One crank in a toy alligator must swing its rear body and turn its head. This piece links the three. Datum: waist axis at winder height; heights in mm.

- It turns on a 3.2 peg of the rear body, between faces at 5.3 and 6.7.
- Crank: axis 8 ahead; pin 1.8 across on a radius of 2.07, up to 8.65; its web's top is at 7.6. This gives 15° each way.
- Neck: axis 17.56 ahead. Its lever, underside about 8.4, has a slot 1.6 wide and must turn 48° each way, which is 48.2° seen from above. The roof is at 10.3.
- Rear body: a sprung, right-angled nose points forward, its tip 5.89 behind the waist, giving way at about 2.8 N per mm. Drive the body through it. When a child forces the tail the nose may jump out, and running must bring it back. The chest stops the body at about 18° each way, 3° past its stroke.

It is greased, and 100,000 are needed a year.

Where the neck's pin sits decides the head's swing. For 15° to become 48° it must lie 17.56 × sin 48.2°/sin 63.2° = 14.7 mm from the waist, so the arm reaches past the crank to there and carries a 1.4 mm pin, pointed to find the lever's slot.

The hub is 1.2 mm thick. The arm then steps up to 7.75 mm to pass over the crank's web, and down again at its tip to clear the lever. It is 0.8 mm thick, with 1.35 mm either side of a 1.9 mm slot for the crank pin.

The tail has a right-angled notch 0.26 mm deep for the nose. A plain notch would leave a displaced nose outside, so it sits in a flat that runs 12° each way, with a ramp beyond each end out to 28°. The strokes lift the nose up the ramp and along the flat until it drops in.

I mould it in acetal, which slides well on greased pins. The parting line follows the steps, so no slide is needed.

The model, in OpenSCAD:

```openscad
/* Waist fork. It rides on the spindle's upper peg, with the crank's slot and the neck's pin ahead. The greased notch in its tail drives the blade's nose,
and lets go at about 9 N mm when the waist is forced. The next strokes bring the nose back up a ramp onto a flat, which is wider than the waist's play and leads it into the notch. */

$fn = 96;

WAIST_Y = 8;
WAIST_SWING = 15;
NECK_Y = -10;
NECK_LEAN = 7;
NECK_SWING = 48;
PLAY = 0.1;
BEARING_PLAY = 0.1;
SOCKET_Z = 6.7;
CRANK_PIN_D = 1.8;
FORK_Z = 7.75;
FORK_T = 0.8;
FORK_W = 4.6;
FORK_STEP = 0.7;
FORK_END = 1.15;
FORK_TIP_R = 1;
FORK_PIN_D = 1.4;
FORK_PIN_L = 1.8;
FORK_PIN_POINT = 0.35;
FORK_ROOT_T = 1.2;
FORK_ROOT_W = 4;
FORK_HUB_D = 5.2;
FORK_TAIL_W = 3;
RISER = [3.1, 4.5];
DETENT_R = 6.35;
DETENT_DEPTH = 0.4;
DETENT_LAND = 0.2;
DETENT_RAMP = 28;
DETENT_FLAT = 12;  // degrees from the notch to each crest
RAMP_END_T = 0.4;  // thickness of a ramp's end
UPPER_PIVOT_D = 3.2;
LEVER_Z = -4.1;
LEVER_T = 1;

CRANK_R = WAIST_Y * sin(WAIST_SWING);
FORK_HUB_TOP = SOCKET_Z - PLAY;
FORK_HUB_Z = FORK_HUB_TOP - FORK_ROOT_T;
LEVER_SPAN = WAIST_Y - NECK_Y + (LEVER_Z + LEVER_T / 2) * sin(NECK_LEAN);
LEVER_PLAN_ANGLE = atan2(tan(NECK_SWING), cos(NECK_LEAN));
FORK_PIN_R = LEVER_SPAN * sin(LEVER_PLAN_ANGLE) / sin(LEVER_PLAN_ANGLE + WAIST_SWING);
FAR = 60;
eps = 0.01;

function polar(r, angle) = [r * cos(angle), r * sin(angle)];

function symmetric(corners) =
    concat(corners, [for (i = [len(corners) - 1 : -1 : 0]) [-corners[i].x, corners[i].y]]);

// A peg or journal with a lead-in at its end.
module pin(length, d, lead) {
    translate([0, 0, -eps]) cylinder(d = d, h = length - lead + eps);
    translate([0, 0, length - lead]) cylinder(r1 = d / 2, r2 = d / 2 - lead, h = lead);
}

// A hole with a lead-in at its mouth.
module bore(depth, d, lead) {
    translate([0, 0, -eps]) {
        cylinder(d = d, h = depth + 2 * eps);
        cylinder(r1 = d / 2 + lead + eps, r2 = d / 2, h = lead + eps);
    }
}

near = WAIST_Y - CRANK_R;
far = WAIST_Y + CRANK_R;
riser_back = RISER[0];
riser = RISER[1];
step = far + FORK_END;
tip_z = FORK_Z - FORK_STEP;
end = FAR / 3;

underside = [
    [end, FORK_HUB_Z], [-riser_back, FORK_HUB_Z], [-riser, FORK_HUB_TOP - 0.2],
    [-riser, FORK_Z], [-step, FORK_Z], [-step, tip_z], [-end, tip_z]
];
top = [
    [-end, tip_z + FORK_T], [-step - 1.3, tip_z + FORK_T], [0.2 - step, FORK_Z + FORK_T],
    [-riser_back, FORK_Z + FORK_T], [-riser_back, FORK_HUB_TOP], [end, FORK_HUB_TOP]
];

ramp = [
    for (k = [0 : 5])
        let (t = 1 - k / 5, a = DETENT_FLAT + (DETENT_RAMP - DETENT_FLAT) * t)
        polar(DETENT_R - (DETENT_DEPTH + PLAY) * pow(t, 1.5), 90 - a)
];

// The notch for the blade's nose is a right-angled wedge.
notch_y = DETENT_R - DETENT_DEPTH;
notch_floor = [DETENT_LAND / 2, notch_y];
notch_mouth = [DETENT_LAND / 2 + ramp[5].y - notch_y, ramp[5].y];
wing_x = ramp[0].x;
wing_y = ramp[0].y - RAMP_END_T;

arm = [
    [FORK_TIP_R, -FORK_PIN_R], [FORK_W / 2, -far], [FORK_W / 2, -near],
    [FORK_ROOT_W / 2, -riser], [FORK_ROOT_W / 2, 0]
];
tail = [[FORK_TAIL_W / 2, 0], [FORK_TAIL_W / 2, wing_y], [wing_x, wing_y]];

module side() {
    polygon(concat(underside, top));
}

module plan() {
    difference() {
        union() {
            polygon(symmetric(concat(arm, tail, ramp, [notch_mouth, notch_floor])));
            circle(d = FORK_HUB_D);
            translate([0, -FORK_PIN_R]) circle(FORK_TIP_R);
        }
        hull()
            for (s = [-1, 1])
                translate([0, -WAIST_Y + s * (CRANK_R + PLAY / 2)])
                    circle(d = CRANK_PIN_D + PLAY);
    }
}

difference() {
    intersection() {
        rotate([90, 0, 90]) linear_extrude(FAR / 2, center = true) side();
        linear_extrude(FAR / 4) plan();
    }
    translate([0, -BEARING_PLAY / 2, FORK_HUB_Z])
        bore(FORK_ROOT_T, UPPER_PIVOT_D + BEARING_PLAY, PLAY);
}
translate([0, -FORK_PIN_R, tip_z + FORK_T])
    pin(FORK_PIN_L, FORK_PIN_D, FORK_PIN_POINT);
```
